This bar comes down on the upper edge of a canvas on an easel and keeps it from tipping forward. It slides on the mast and is locked by hand.

Measured from the mast's front face and centre line:
- The mast is 30 mm wide and 18 mm thick; the canvas lies against its front.
- Behind the mast is a block 12 mm thick. Two M5 carriage bolts, 45 mm apart, run from the bar's front through to it, with wing nuts at the back and 300 N each.
- The bar must not turn on the mast, and must grip it when tightened.
- The tops of the easel's legs, flush with the mast, come to 81 mm from the centre line on each side. The bar slides past them.
- Stretchers are 15 to 35 mm deep; hooking the common ones, up to 20 mm, matters most.

Low cost and low weight count. The yearly number is 10,000.

Hooking a canvas takes a lip in front of it. I rout a groove 21 mm wide and 3 mm deep along the underside, starting at the mast's face, and leave a 4 mm lip. It takes stretchers up to 20 mm; on deeper ones the lip only presses on top. To hook 35 mm, the bar would have to be 44 mm deep, on 80 mm bolts. At 29 mm deep it does with 65 mm ones.

The back has a notch 30.8 mm wide and 4 mm deep. Its walls keep the bar square to the mast, and because it is shallower than the mast, the bolts squeeze the mast and not the block against the bar.

The notch also puts the bar's back 4 mm behind the legs' front faces, so it has to pass between them: 132 mm long leaves 15 mm on each side.

The bar is pine, 25 mm high, with the bolts 16 mm above the underside, well clear of the groove. Its upper corners are rounded to 5 mm.

The model, in CadQuery:

```python
"""Top clamp.

The origin is the middle of the uncut bar, with y up and z toward the canvas's front; the mast's front face lies at z = -10.5.
"""

import cadquery as cq

W = 30  # section of legs and mast
SMALL_R = 2
BOLT_HOLE = 5.5
NOTCH_W, NOTCH_DEEP = W + 0.8, 4  # shallower than the mast, so that the bolts squeeze it
LIP_W, LIP_H = 4, 3
CLAMP_L, CLAMP_H, CLAMP_T, CLAMP_R = 132, 25, 29, 5
CLAMP_BOLT_PITCH, CLAMP_BOLT_Y = 45, 16
GROOVE_W = CLAMP_T - NOTCH_DEEP - LIP_W  # hooks a standard stretcher of up to 20 mm; on a deeper one the lip presses


def batten(start, end, width, thick, radius):
    """Planed stock with eased edges, along x."""
    return (
        cq.Workplane("YZ", origin=(start, 0, 0))
        .rect(width, thick)
        .extrude(end - start)
        .edges("|X")
        .fillet(radius)
    )


outline = cq.Workplane("XY").box(CLAMP_L, CLAMP_H, CLAMP_T).edges("|Z and >Y").fillet(CLAMP_R)

notch = cq.Workplane("XY", origin=(0, 0, -CLAMP_T / 2)).box(
    NOTCH_W, CLAMP_H, NOTCH_DEEP, centered=(True, True, False)
)

# groove for the canvas's upper edge
groove = cq.Workplane("XY", origin=(0, (LIP_H - CLAMP_H) / 2, NOTCH_DEEP - CLAMP_T / 2)).box(
    CLAMP_L, LIP_H, GROOVE_W, centered=(True, True, False)
)

clamp = (
    batten(-CLAMP_L / 2, CLAMP_L / 2, CLAMP_H, CLAMP_T, SMALL_R)
    .intersect(outline)
    .cut(notch)
    .cut(groove)
    .copyWorkplane(cq.Workplane("XY", origin=(0, CLAMP_BOLT_Y - CLAMP_H / 2, CLAMP_T / 2)))
    .rarray(CLAMP_BOLT_PITCH, 1, 2, 1)
    .hole(BOLT_HOLE)
)

result = clamp
```
